A sliding bar blocks the handle of one of two main breakers, so that both can never be closed. It runs in a guide in front of the breakers. Design the support that holds this guide off the mounting plate.

Heights are from the breakers' middle, depths from the plate's front.

- Breakers: 165 high and 103 deep, with a gap of 41 between them, centred on the cabinet's centre line. You must stand in that gap.
- Plate: two M5 studs on the centre line, 67 above and 65 below.
- Guide: its back lies 111.5 forward. It has four 5.5 mm holes, 22 wide by 44 high, centred 13 above on the centre line.

The customer asks for 80 N on a blocked handle; design for 100 N, up or down, 115 forward and up to 75.5 beside the centre line. The guide must not sway noticeably. Indoors, 1,000 sets a year.

The gap is narrow but tall, so I fold a hat from one strip: two feet, two legs and a top. It is 38 wide, which leaves 1.5 to each breaker, and its top stands 8.5 in front of their cases.

The push gives 100 x 0.115 = 11.5 N m, or 87 N at each foot's nut, 132 apart. Each leg takes 50 N. Even if the feet could tilt freely, a leg would see 50 x 0.1115 = 5.6 N m, or 98 MPa in a section of 38 x 3. Sway decides the thickness: 2 mm legs would bend 3.4 times as far.

Each foot has two cheeks 22 high, which stiffen it under the nut and stay within the 38 width.

It is 3 mm DC01, laser cut, bent and powder coated. Four 5 mm holes in the top take press-in M5 studs for the guide, since the hat's inside is hard to reach.

The model, in build123d:

```python
"""Pedestal. A tall hat between the mains that lifts the slider to their handles; each foot has two cheeks.

The origin is on the plate's front, 1 above the breakers' middle; y points up and z forward.
Names that end in _Z and _H are places from the underside and the back of the cabinet.
"""

from build123d import *

SHEET, BEND = 1.5, 1.5  # defaults of the two functions below; this part is 3 thick, with an inside radius of 2
UPRIGHT_H = 12.5
DECK_THICK = 2
DECK_H = UPRIGHT_H + DECK_THICK
FLANGE_CORNER = 3
PEDESTAL_WIDTH, PEDESTAL_LENGTH, PEDESTAL_Z, PEDESTAL_H = 38, 104, 729, 126
PEDESTAL_THICK, PEDESTAL_BEND = 3, 2  # bears a hand that forces the blocked main
PEDESTAL_FOOT, PEDESTAL_STUD_PITCH, CHEEK_HEIGHT, CHEEK_SLANT = 30, 132, 22, 12
GUIDE_Z = 741
GUIDE_STUD_PITCH = (22, 44)
CLEAR = {3: 3.4, 5: 5.5, 6: 6.6}
CLINCH_STUD_D = 5
ON = (Align.CENTER, Align.CENTER, Align.MIN)
SIDES = (-1, 1)


def bent(points, thick=SHEET, radius=BEND):
    """Section of a bent strip: one face runs through points, and the metal lies to its left."""
    face = [Vector(p) for p in points]
    ways = [(b - a).normalized() for a, b in zip(face, face[1:])]
    lefts = [Vector(-w.Y, w.X) for w in (ways[0], *ways, ways[-1])]
    back = [p + (a + b) * (thick / (1 + a.dot(b))) for p, a, b in zip(face, lefts, lefts[1:])]
    with BuildSketch() as section:
        Polygon(*face, *reversed(back), align=None)
        for k in range(1, len(face) - 1):
            inner, outer = (back[k], face[k]) if ways[k - 1].cross(ways[k]).Z > 0 else (face[k], back[k])
            fillet(section.vertices().sort_by_distance(inner)[0], radius)
            fillet(section.vertices().sort_by_distance(outer)[0], radius + thick)
    return section.sketch


def flange(heel, inward, up, length, leg, corner=0, mitres=(0, 0), wider=0, thick=SHEET, radius=BEND):
    """A square flange with its bend. heel: the middle of its outside corner; inward: toward the sheet that carries it."""
    half, outside = length / 2 + wider, radius + thick
    with BuildPart() as fold:
        with BuildSketch(Plane.YZ):
            with Locations((outside, outside)):
                Circle(outside)
                Circle(radius, mode=Mode.SUBTRACT)
            Rectangle(outside, outside, align=Align.MIN, mode=Mode.INTERSECT)
        extrude(amount=length / 2, both=True)
        with BuildSketch(Plane.XZ) as outline:
            Polygon((-half, outside), (half, outside), (half - mitres[1], leg), (mitres[0] - half, leg), align=None)
            if corner:
                fillet(outline.vertices().group_by(Axis.Y)[-1], corner)
        extrude(amount=thick, dir=(0, 1, 0))
    return Plane(heel, x_dir=Vector(inward).cross(Vector(up)), z_dir=up) * fold.part


thick, leg, top, side = PEDESTAL_THICK, PEDESTAL_LENGTH / 2, PEDESTAL_H - DECK_H, PEDESTAL_WIDTH / 2
toe, cheek_from = leg + PEDESTAL_FOOT, leg + PEDESTAL_BEND + thick
upper = [(leg - thick, top - thick), (leg - thick, 0), (toe, 0)]
with BuildPart() as pedestal:
    extrude(Plane.YZ * bent([(-y, h) for y, h in reversed(upper)] + upper, thick, PEDESTAL_BEND), amount=side, both=True)
    with GridLocations(PEDESTAL_WIDTH, 2 * toe, 2, 2):
        Box(2 * (PEDESTAL_BEND + thick), 2 * (PEDESTAL_FOOT - PEDESTAL_BEND), thick, align=ON, mode=Mode.SUBTRACT)
    for e in SIDES:
        for s in SIDES:
            add(flange((s * side, e * (cheek_from + toe) / 2, 0), (-s, 0, 0), (0, 0, 1), toe - cheek_from, CHEEK_HEIGHT, FLANGE_CORNER,
                       mitres=(CHEEK_SLANT, 0) if s != e else (0, CHEEK_SLANT), thick=thick, radius=PEDESTAL_BEND))
    with GridLocations(0, PEDESTAL_STUD_PITCH, 1, 2):
        Hole(CLEAR[5] / 2)
    with Locations((0, GUIDE_Z - PEDESTAL_Z, top)), GridLocations(*GUIDE_STUD_PITCH, 2, 2):
        Hole(CLINCH_STUD_D / 2)

result = pedestal.part
```
